- Guides the left edge of a drone's battery tray and locks it. One per frame, 200 a year. Dust and spray; no grease.
- Datum: bay centre on the floor's top face; the tray comes out toward +y.
- Tray: a 2 mm plate, underside at z 7, edge at x −77.3. It stops at y −118. Load on this edge: 80 N.
- Pillars outside: inner faces at x −80, up to y 99.
- Floor: 2.7 mm holes at x −75.5, y ±35 and ±105.
- On the tray's wider front corner, a spring plunger at (−81, 118) when home. Its 4 mm pin reaches down to z 0.5 and lifts 3.5 mm. It must ride up and lock when the tray is pushed in. Its nut, 10 mm across flats, hangs to z 4.
- The user sets a loaded tray in place by feel.

A carbon edge sliding dry in dust needs a plastic that runs without grease, so the rail is acetal, milled from bar.

The tray's edge runs in a groove 2.2 mm high, with 0.2 mm of play, under a 2.5 mm roof that holds it down. The outer wall is also 2.5 mm and ends flush with the pillars. The groove stops at y 99, and its roof flares up by 1.5 mm over the last 6 mm. A shelf 3 mm wide runs on to y 128, so the tray can be set down first and then slid in.

In front, where the plunger's nut passes, the rail drops to 3 mm and widens to x −87. A 20° ramp starts 0.4 mm high, just under the pin, and lifts it onto the flat. The pin then falls into a 4.6 mm hole, which still catches if the tray stops 0.3 mm off. Four M2.5 screws come up through the floor.

The model, in FreeCAD:

```python
"""Left rail."""

import math
import FreeCAD as App
import Part
from FreeCAD import Vector


def tan(degrees):
    return math.tan(math.radians(degrees))


M25 = 2.5
SIDE_PILLAR_T = 7
SIDE_PILLAR_X = 83.5
REAR_PILLAR_T = 6
REAR_PILLAR_Y = -121
TRAY_UP = 7
RAIL_OUT = SIDE_PILLAR_X - SIDE_PILLAR_T / 2
RAIL_IN = 71.5
LIP_IN = 74.5
RAIL_WALL = 2.5
GROOVE_H = 2.2
RAIL_H = TRAY_UP + GROOVE_H + RAIL_WALL
RAIL_MOUTH, LEDGE_END, RAIL_FRONT, RAIL_R = 99, 109, 128, 2.1  # a shelf runs on before the groove, to set the tray on
FLARE_L, FLARE, SHELF_BEVEL = 6, 1.5, 2  # lead-ins of the groove and the shelf
STRIKER_OUT, STRIKER_H, STRIKER_TOE, STRIKER_RAMP = 87, 3, 0.4, 20  # the plunger's pin rides up this and drops into its hole
RAIL_SCREW_X, RAIL_SCREW_PITCH, RAIL_SCREW_COUNT = 75.5, 70, 4
TRAY_BACK = REAR_PILLAR_Y + REAR_PILLAR_T / 2
PLUNGER_X = 81
PLUNGER_Y = 118
LOCK_HOLE = 4.6
RAIL_SCREW_Y = [(k - (RAIL_SCREW_COUNT - 1) / 2) * RAIL_SCREW_PITCH for k in range(RAIL_SCREW_COUNT)]


def prism(corners, x0, x1):
    """A solid from x0 to x1 with the outline through corners (y, z)."""
    points = [Vector(x0, y, z) for y, z in corners]
    return Part.Face(Part.makePolygon(points + points[:1])).extrude(Vector(x1 - x0, 0, 0))


def edges_at(shape, corners):
    """The edges along x through corners (y, z)."""
    return [e for e in shape.Edges if e.BoundBox.XLength > 0.1
            and any(math.hypot(e.CenterOfMass.y - y, e.CenterOfMass.z - z) < 0.01 for y, z in corners)]


def rail_outlines():
    """Seen from the side, with the floor at 0: the shelf, the grooved bar, the striker and the groove."""
    ramp = [(RAIL_FRONT, 0), (RAIL_FRONT, STRIKER_TOE), (RAIL_FRONT - (STRIKER_H - STRIKER_TOE) / tan(STRIKER_RAMP), STRIKER_H)]
    roof = TRAY_UP + GROOVE_H
    shelf = [(TRAY_BACK, 0), (RAIL_FRONT, 0), (RAIL_FRONT, TRAY_UP - SHELF_BEVEL), (RAIL_FRONT - FLARE_L, TRAY_UP), (TRAY_BACK, TRAY_UP)]
    bar = [(TRAY_BACK, 0), *ramp, (LEDGE_END, STRIKER_H), (LEDGE_END, TRAY_UP), (RAIL_MOUTH, TRAY_UP), (RAIL_MOUTH, RAIL_H), (TRAY_BACK, RAIL_H)]
    striker = [(LEDGE_END, 0), *ramp, (LEDGE_END, STRIKER_H)]
    groove = [(TRAY_BACK - FLARE_L, TRAY_UP), (RAIL_MOUTH + FLARE_L, TRAY_UP), (RAIL_MOUTH + FLARE_L, roof + 2 * FLARE), (RAIL_MOUTH - FLARE_L, roof), (TRAY_BACK - FLARE_L, roof)]
    return shelf, bar, striker, groove


def make_right_rail():
    shelf, bar, striker, groove = rail_outlines()
    grooved_bar = prism(bar, LIP_IN, RAIL_OUT)
    grooved_bar = grooved_bar.makeFillet(RAIL_R, edges_at(grooved_bar, [(LEDGE_END, STRIKER_H), (RAIL_MOUTH, TRAY_UP)]))
    rail = grooved_bar.multiFuse([prism(shelf, RAIL_IN, LIP_IN), prism(striker, RAIL_OUT, STRIKER_OUT)])
    rail = rail.cut(prism(groove, LIP_IN, RAIL_OUT - RAIL_WALL)).removeSplitter()
    rail = rail.cut(Part.makeCylinder(LOCK_HOLE / 2, RAIL_H, Vector(PLUNGER_X, PLUNGER_Y, 0)))
    for y in RAIL_SCREW_Y:
        rail = rail.cut(Part.makeCylinder(M25 / 2, TRAY_UP, Vector(RAIL_SCREW_X, y, 0)))
    return rail.removeSplitter()


right = make_right_rail()

result = right.mirror(Vector(0, 0, 0), Vector(1, 0, 0))
Part.show(result)
```
